- One of two frame sides that carry a breaker's switching mechanism.
- Datum: breaker's centre on its back plane; x to the line end, y across, z outward, mm.
- Pins with 3 mm ends, shoulders at y 11.5, at (x, z): cradle (15.5, 47), latch (-20.5, 46.5), bumper (15.8, 34.9), handle yoke (-1.7, 23.5), its shoulder on the outer face.
- The yoke's leg swings outside, from y 12.9. Its 3 mm cross pin moves from (-1.8, 45.9) to (13, 40.4), where this part stops it.
- Latch spring: 0.7 wire end at (-16.9, 39).
- Base: seats at z 15.6, 6.6 wide at the bottom, around x ±16.5, out to y 20.6; in each, at y 17.3, a 2.5 mm pilot hole for a 2.9 mm tapping screw.
- Bars in open seats, to be shut from the front: 8 mm at (-4.5, 15), 5 mm at (-27, 35).
- A 3 mm pin slides across at (4.9, 22.3) during assembly.
- Loads: 105 N at the yoke's pivot, 110 N at the stop.
- 100,000 a year.

Between the pins' shoulders and the swinging yoke there is 1.4 mm. A 1.2 mm sheet fits with 0.2 mm to spare. I use S355, blanked and bent in a progressive die and zinc plated. The yoke's pivot presses on its hole with 105 N / (3 x 1.2 mm) = 29 MPa, far below yield.

One outline does several jobs. Two horns carry the cradle and latch pins, with at least 2.2 mm of steel round each hole. Between them the top edge drops to z 38.9, so that the yoke's cross pin can pass, and the pin lands on this edge at ON. Other edges lie 0.1 mm over the two bars and shut their seats without clamping them. A notch up to z 25 lets the assembly pin through.

Two feet, 6.4 mm wide, are bent outward onto the base's seats, where a screwdriver reaches them beside the mechanism. A 1.5 mm hole takes the latch spring's cranked end.

CAD program (build123d, mm):

```python
"""Left plate."""

from build123d import *

def turned(point, angle):
    return Vector(point).rotate(Axis.Z, angle)


LENGTH = 130
WIDTH = 75
DECK = 56
TILT = 2
DRAFT = 0.5
PLAY = 0.2
PIN_PLAY = 0.1
SCREW_HOLE = 3.2
SIDES = (-1, 1)
FRAME_SEAT = 15.6
PIN_RIB_X = 2.5
PIN_RIB_Z = 25
FEET_X, FOOT_W, FOOT_R, FOOT_HOLE_Y, FOOT_END = (-16.5, 16.5), 6.4, 1.5, 17.3, 20.4  # the feet of the frame
BAR = Vector(-4.5, 15)
BAR_D = 8
OPEN = 23
ARM_Z = (-1, 7)
YOKE, CRADLE, LATCH = Vector(-1.7, 23.5), Vector(15.5, 47), Vector(-20.5, 46.5)  # pivots
TO_ON = 22.5
STEEL = 1.2
BEND_R = 1
BUMPER_D = 6.8
PIN_D = 3
FRAME_Y = 11.5
RESET_PIN = Vector(7.8, 21)
TRIP_BAR = Vector(-27, 35)
TRIP_D = 5
WIRE = 0.7
LATCH_COIL_R = 3.6
LATCH_LEGS = (7.5, 5)
STOP_PIN = BAR + turned((26.5, ARM_Z[1] + BUMPER_D / 2), OPEN)
FRAME_PINS = [CRADLE, LATCH, STOP_PIN]
ANCHOR_D = 1.5
ANCHOR = LATCH + Vector(LATCH_COIL_R - (ANCHOR_D - WIRE) / 2, -LATCH_LEGS[0])
ON_STOP_Z = (YOKE + turned(RESET_PIN, TILT - TO_ON)).Y - PIN_D / 2
BAR_CAP, TRIP_CAP = BAR.Y + (BAR_D + PLAY) / 2, TRIP_BAR.Y + (TRIP_D + PLAY) / 2  # the side plates shut the seats of both bars
FOOT_EDGES = [x + i * FOOT_W / 2 for x in FEET_X for i in SIDES]
SIDE_OUTLINE = [(FOOT_EDGES[0], 27, 6), (FOOT_EDGES[0], FRAME_SEAT, 0), (FOOT_EDGES[1], FRAME_SEAT, 0), (FOOT_EDGES[1], BAR_CAP, 1),
                (PIN_RIB_X, BAR_CAP, 1), (PIN_RIB_X, PIN_RIB_Z, 1.5), (FOOT_EDGES[2], PIN_RIB_Z, 3),  # the centre arm pin passes here
                (FOOT_EDGES[2], FRAME_SEAT, 0), (FOOT_EDGES[3], FRAME_SEAT, 0),
                (FOOT_EDGES[3], 51, 3), (11.6, 51, 3), (11.6, 44.5, 2), (14.9, 42.2, 2), (14.9, ON_STOP_Z, 1.5), (-10, ON_STOP_Z, 3),
                (-17.5, 50.3, 3), (-24.3, 50.3, 3), (-24.3, 42, 1.5), (-29, 41, 1), (-29, TRIP_CAP, 0.6), (-23.3, TRIP_CAP, 0.6)]
SIDE_HOLES = [(p, PIN_D + PIN_PLAY) for p in FRAME_PINS + [YOKE]] + [(ANCHOR, ANCHOR_D)]
CUT, KEEP = Mode.SUBTRACT, Mode.INTERSECT


def rounded(corners):
    with BuildSketch() as sketch:
        Polygon(*[c[:2] for c in corners], align=None)
        for x, y, radius in corners:
            if radius:
                fillet(sketch.vertices().sort_by_distance((x, y))[0], radius)
    return sketch.sketch


def plate(plane, corners, thickness, holes=(), mode=Mode.ADD):
    """Extrudes an outline with its holes (place, diameter) to both sides of a plane."""
    with BuildSketch(plane) as sketch:
        add(rounded(corners))
        for place, diameter in holes:
            with Locations(place):
                Circle(diameter / 2, mode=CUT)
    extrude(sketch.sketch, amount=thickness / 2, both=True, mode=mode)


def bent(plane, line, thickness, radius, width):
    """Extrudes a strip that is bent along its middle line, with that inside radius."""
    with BuildSketch(plane) as sketch:
        with BuildLine():
            FilletPolyline(*line, radius=radius + thickness / 2)
        trace(line_width=thickness)
    extrude(sketch.sketch, amount=width / 2, both=True)


def tapered(face, places, zs, mode=Mode.ADD, taper=DRAFT, end=0):
    """Extrudes a face at each place; it narrows by the draft from the first height to the second, where it may be rounded."""
    with BuildPart() as prism:
        extrude(face, amount=zs[1] - zs[0])
        if taper:
            draft(prism.faces().filter_by(Plane.XY, reverse=True), Plane.XY if zs[1] > zs[0] else Plane.YX, taper)
        if end:
            fillet(prism.edges().group_by(Axis.Z)[-1 if zs[1] > zs[0] else 0], end)
    with Locations(*[(x, y, zs[0]) for x, y in places]):
        add(prism.part, mode=mode)


def posts(places, diameter, zs, mode=Mode.ADD, taper=DRAFT):
    """Bosses or holes."""
    with BuildSketch() as disc:
        Circle(diameter / 2)
    tapered(disc.sketch, places, zs, mode, taper)


side = 1

y, z = side * (FRAME_Y + STEEL / 2), FRAME_SEAT + STEEL / 2
with BuildPart() as part:
    bent(Plane.YZ, [(y, DECK), (y, z), (side * FOOT_END, z)], STEEL, BEND_R, LENGTH)
    plate(Plane.XZ, SIDE_OUTLINE, WIDTH, SIDE_HOLES, KEEP)
    fillet(part.edges().filter_by(Axis.Z).group_by(Axis((0, 0, 0), (0, side, 0)))[-1], FOOT_R)
    posts([(x, side * FOOT_HOLE_Y) for x in FEET_X], SCREW_HOLE, (FRAME_SEAT, FRAME_SEAT + STEEL), CUT, taper=0)

result = part.part
```
